The thumb of a prosthetic hand swings by hand through 68° between two stops. This bracket ties its hinge to the hand's chassis. Coordinates: X from the wrist collar's front face toward the elbow, Y toward the thumb, Z out of the back of the hand.

- Chassis: a 5.6 mm square pillar along X, centred on y = 17.5, z = −0.5, with two M2.5 threads from above at x = −16.5 and −9.5. The thumb unit comes in from the side.
- Hinge: a 4 mm post along X at y = 24, z = −16, in two flanged bushes (seat 5.5 mm, 2.25 mm long, flange 0.75 mm).
- Between the bushes turns a hub 5.4 mm wide, 4.5 mm in radius, centred on x = −13. Flats on it need a face to stop against.
- A 2 mm cam, radius 10 mm, turns with the hub. An M8 × 16 ball plunger bears on it from above at y = 25.2.
- Load: 34 N on the thumb's pad, 76 mm from the post.
- Gears end at x = −19.5; the controller starts near x = −5.

Quantity: 400 a year.

The pinch makes 34 N × 76 mm ≈ 2.6 N m, and the bushes stand only 8.5 mm apart. Each ear therefore sees about 300 N. In 7075-T6 aluminium, 1.65 mm of wall round the bush seat is enough: 300 / (2 × 1.65 × 2.5) ≈ 36 MPa. The part is milled, since its profile is constant along X apart from two gaps.

A 5.66 mm groove hooks over the pillar's top, side and part of its underside. It slides on from the side, and the groove takes the twisting load that two M2.5 screws alone would have to hold.

The gap between the ears is 7 mm, which leaves 0.1 mm for hub and flanges. Its roof lies 0.1 mm above the hub's arc, and the hub's flats stop against it, so no extra stop is needed. A 3 mm slot goes on up for the cam, and the plunger's thread opens into it.

The part in OpenSCAD (millimetres):

```openscad
// Thumb bracket.

$fn = 96;
eps = 0.01;

SWING_PLUNGER_D = 8;
SWING_PLUNGER_PITCH = 1.25;
FINGER_PITCH = 17.5;
PILLAR = 5.6;
SIDE_PILLAR_Z = -0.5;
POST_Y = 24;
POST_Z = -16;
THUMB_X = -15;
EAR_GAP = 7;
HUB_X = 2;
HUB_R = 4.5;
SWING_BUSH_D = 5.5;
EAR_R = 4.4;
CAM_R = 10;
CAM_T = 2;
CAM_GAP = 0.1;
BRACKET_L = 12;
BRACKET_Y = [17.5, 30.4];
BRACKET_TOP = 5.3;
BRACKET_SCREWS = [-3.5, 3.5];
BRACKET_SCREW_D = 2.6;
BRACKET_GROOVE = PILLAR + 0.06;
BRACKET_X = THUMB_X + HUB_X;
BRIDGE_Z = POST_Z + HUB_R + 0.1;
PLUNGER_Y = POST_Y + 1.2;
PLUNGER_Z = POST_Z + CAM_R + CAM_GAP;
PILLAR_TOP = SIDE_PILLAR_Z + PILLAR / 2;
CAM_WAY = [CAM_T + 1, PLUNGER_Z + 0.2];  // the bracket's slot for the cam: width, z of its roof

// The point at angle on the ear's rim.
function ear_point(angle) = [POST_Y + EAR_R * cos(angle), POST_Z + EAR_R * sin(angle)];

module block(x0, x1, y0, y1, z0, z1) {
    translate([x0, y0, z0])
        cube([x1 - x0, y1 - y0, z1 - z0]);
}

// A hole that goes down from the bracket's top.
module top_hole(x, y, d, depth) {
    translate([x, y, BRACKET_TOP - depth])
        cylinder(d = d, h = depth + eps);
}

// The cross section: its x and y are Y and Z.
module bracket_profile() {
    y0 = BRACKET_Y[0];
    y1 = BRACKET_Y[1];
    lip = FINGER_PITCH - PILLAR / 2;
    difference() {
        union() {
            polygon([
                [lip, BRACKET_TOP], [lip, PILLAR_TOP], [y0, PILLAR_TOP], [y0, BRIDGE_Z],
                ear_point(200), ear_point(-12),
                [y1, PLUNGER_Z - 1], [y1, BRACKET_TOP]
            ]);
            translate([POST_Y, POST_Z])
                circle(EAR_R);
        }
        // hooks over the chassis' pillar
        translate([lip, PILLAR_TOP - BRACKET_GROOVE])
            square([PILLAR, BRACKET_GROOVE]);
    }
}

module bracket_blank() {
    y0 = BRACKET_Y[0] - eps;
    y1 = BRACKET_Y[1] + eps;
    difference() {
        translate([BRACKET_X, 0, 0])
            rotate([90, 0, 90])
                linear_extrude(height = BRACKET_L, center = true)
                    bracket_profile();
        block(BRACKET_X - EAR_GAP / 2, BRACKET_X + EAR_GAP / 2, y0, y1, POST_Z - EAR_R - eps, BRIDGE_Z);
        block(BRACKET_X - CAM_WAY[0] / 2, BRACKET_X + CAM_WAY[0] / 2, y0, y1, BRIDGE_Z - eps, CAM_WAY[1]);
    }
}

module bracket_bores() {
    plunger_depth = BRACKET_TOP - POST_Z - CAM_R;

    translate([BRACKET_X, POST_Y, POST_Z])
        rotate([0, 90, 0])
            cylinder(d = SWING_BUSH_D, h = BRACKET_L + 2 * eps, center = true);

    // the plunger's thread, and its tap drill three pitches deeper
    top_hole(BRACKET_X, PLUNGER_Y, SWING_PLUNGER_D, plunger_depth);
    top_hole(BRACKET_X, PLUNGER_Y, SWING_PLUNGER_D - SWING_PLUNGER_PITCH,
             plunger_depth + 3 * SWING_PLUNGER_PITCH);

    for (dx = BRACKET_SCREWS)
        top_hole(BRACKET_X + dx, FINGER_PITCH, BRACKET_SCREW_D, BRACKET_TOP - PILLAR_TOP + eps);
}

difference() {
    bracket_blank();
    bracket_bores();
}
```
